The front of a pump head carries a printed marking, which must still be legible after years of ethanol wipes and of tubes brushing past. Please design its carrier.

It goes into a recess 0.5 mm deep in a flat black plastic face. Measured from the rotor's axis, the recess is about 70 mm wide up to 21 mm above the axis; from there its sides curve in, at first with a radius of 11.5 mm, to a crown at 40 mm. At the bottom it runs out to the edge of the moulding, an arc of 105.2 mm radius centred 96 mm below the axis. That edge lifts away from the part below it at every tube change, so nothing may hang over it.

Make it quick to place by hand. 2,000 a year.

A self-adhesive polyester label answers this with the least work: PET stands up to ethanol, and a steel-rule die cuts the shape in one stroke. Ink on its face would wear off, so the film is clear and printed in reverse on its back, with a white layer and then the adhesive behind the print. Wipes, and a soft tube that dips into the recess, then touch only bare PET.

It is 0.2 mm thick in a recess of 0.5, so its face lies 0.3 mm below the plastic, and a passing tube rubs on the plastic first. The sides follow the recess with 0.4 mm to spare, which is enough for placing by hand and too little to look crooked.

The lower edge is an arc of 106.2 mm radius about the same centre as the moulding's edge. That keeps it 1 mm inside all along if it is placed exactly. A gap of 0.3 mm would be too little: nothing in the recess stops the label from sliding down, and a hand that is given 0.4 mm at the sides could leave it hanging over the edge. With 1 mm, a label that sits 0.4 mm low still ends 0.6 mm inside. The top is a straight cut 24.5 mm above the axis, which leaves a field about 70 mm wide and 14.3 mm high in the middle. The corners are rounded to 1 mm, because sharp ones are the first to peel.

CAD program (FreeCAD, mm):

```python
"""Label."""

import FreeCAD as App
import Part
from FreeCAD import Vector
from math import radians, sqrt, tan

DEEP_DRAFT = 0.6
HALF, CROWN, WAIST = 40, 44.5, -13
CROWN_R = 58
SHOULDER_R = 16
SEAM_Z = 9
SEAM_R = 105
RECESS_IN = 4.5
LABEL_TOP = 24.5
LABEL_T = 0.2


def label_blank():
    inset = RECESS_IN + 0.4
    lean = (CROWN - WAIST) * tan(radians(DEEP_DRAFT))
    side = Vector(HALF, WAIST - 1.5, 0)
    out = Vector(CROWN - side.y, lean, 0).normalize()  # square to the leaning side
    up = Vector(-out.y, out.x, 0)

    # the shoulder touches the side and the crown
    crown_centre = Vector(0, CROWN - CROWN_R, 0)
    across = (side - crown_centre).dot(out) - SHOULDER_R
    shoulder = crown_centre + out * across + up * sqrt((CROWN_R - SHOULDER_R) ** 2 - across ** 2)
    r = SHOULDER_R - inset
    side_top = shoulder + out * r
    rise = LABEL_TOP - shoulder.y
    top = shoulder + Vector(sqrt(r ** 2 - rise ** 2), rise, 0)
    shoulder_mid = shoulder + ((side_top + top) * 0.5 - shoulder).normalize() * r

    # the side ends on the lower arc, 1 inside the moulding's edge of 105.2 radius, as nothing stops the label from sliding down
    seam_r = SEAM_R + 1.2
    seam_centre = Vector(0, SEAM_Z - SEAM_R, 0)
    across = (side_top - seam_centre).dot(out)
    low = seam_centre + out * across + up * sqrt(seam_r ** 2 - across ** 2)
    seam_mid = seam_centre + Vector(0, seam_r, 0)

    def left(p):
        return Vector(-p.x, p.y, 0)

    edges = [
        Part.Arc(left(low), seam_mid, low).toShape(),
        Part.LineSegment(low, side_top).toShape(),
        Part.Arc(side_top, shoulder_mid, top).toShape(),
        Part.LineSegment(top, left(top)).toShape(),
        Part.Arc(left(top), left(shoulder_mid), left(side_top)).toShape(),
        Part.LineSegment(left(side_top), left(low)).toShape(),
    ]
    return Part.Face(Part.Wire(edges))


label = label_blank().extrude(Vector(0, 0, LABEL_T))
corners = [
    e for e in label.Edges
    if abs(e.CenterOfMass.z - LABEL_T / 2) < 0.01
    and (e.CenterOfMass.y < SEAM_Z or e.CenterOfMass.y > LABEL_TOP - 0.01)
]
label = label.makeFillet(1, corners)

result = label
Part.show(result)
```
